60 of these shafts a year are needed, three to a tricopter. Each carries a motor with its propeller and tilts it quickly.

Positions run along the shaft from the rotor's axis.

- A printed motor seat occupies −20 to 20 mm and must turn with the shaft.
- Two ball bearings, 4 mm bore and 4 mm wide, start at 23 and 43 mm. The shaft must slide through them by hand.
- A 5 mm printed lever, or a 9 mm coupler, starts at 50 mm. It must stop there, turn with the shaft and stand at a fixed angle to the seat.
- The shaft may not reach past 57 mm, where the coupler's recess for the servo horn's screw begins.
- Loads: 12 N across the shaft at the rotor's axis, with a gyroscopic moment that pulses up to 1.33 N m in the same plane; 0.54 N m of torque from the servo.
- Seat and lever must come off for repair.
- Outdoor use.

Bending decides the material. At the outer bearing's middle, 25 mm out, 12 N gives 0.30 N m; with the gyroscopic moment that is 1.63 N m. A 4 mm round has 6.2 mm³, so the stress is about 260 MPa. Soft stainless yields near 200 and would bend. I use 420, hardened, and grind it to 3.99 mm so that it slides through the bearings.

The shaft is 70 mm long, from −14 to 56 mm. A flat at each end, 1.5 mm from the axis, turns seat and lever. Both flats lie on one side, which fixes the angle between the two. The inner flat starts at 50 mm, and its shoulder stops the lever there.

A 1.5 mm cross hole in each end takes a spring pin that can be driven out again. Flats and holes are cut before hardening; 0.4 mm chamfers lead the shaft into the bearings.

The part in FreeCAD (millimetres):

```python
"""Tilt shaft. Its flats clock seat and lever, and the inner flat's shoulder stops the lever, so that the pin holes meet.

The solid's z runs toward the lever from the shaft's seat end, so z = 0 lies at -14 mm from the rotor's axis.
"""

import FreeCAD as App
import Part
from FreeCAD import Vector

SHAFT_D, SHAFT_FROM, SHAFT_TO = 4, -14, 56
PIN_D = 1.5
SEAT_PIN = -11
FLAT = 1.5
SEAT_FLAT = 12
JOURNAL = SHAFT_D - 0.01
LEVER_X = 50
LEVER_T = 5


def bore(shape, d, mouth, along, depth):
    """A round hole in the open part, from its mouth inward."""
    return shape.cut(Part.makeCylinder(d / 2, depth, mouth, along))


LEVER_PIN = LEVER_X + LEVER_T / 2
SHAFT_L, SHAFT_CHAMFER = SHAFT_TO - SHAFT_FROM, 0.4
SHAFT_FLATS = ((0, SEAT_FLAT), (LEVER_X - SHAFT_FROM, SHAFT_L))  # from, to
SHAFT_PINS = ((SEAT_PIN - SHAFT_FROM, Vector(0, 1, 0)), (LEVER_PIN - SHAFT_FROM, Vector(1, 0, 0)))  # place, direction

part = Part.makeCylinder(JOURNAL / 2, SHAFT_L)
part = part.makeChamfer(SHAFT_CHAMFER, [e for e in part.Edges if isinstance(e.Curve, Part.Circle)])
for start, end in SHAFT_FLATS:
    part = part.cut(Part.makeBox(SHAFT_D, SHAFT_D, end - start, Vector(-SHAFT_D / 2, FLAT, start)))
for z, way in SHAFT_PINS:
    part = bore(part, PIN_D, way * SHAFT_D + Vector(0, 0, z), way * -1, 2 * SHAFT_D)

result = part
Part.show(result)
```
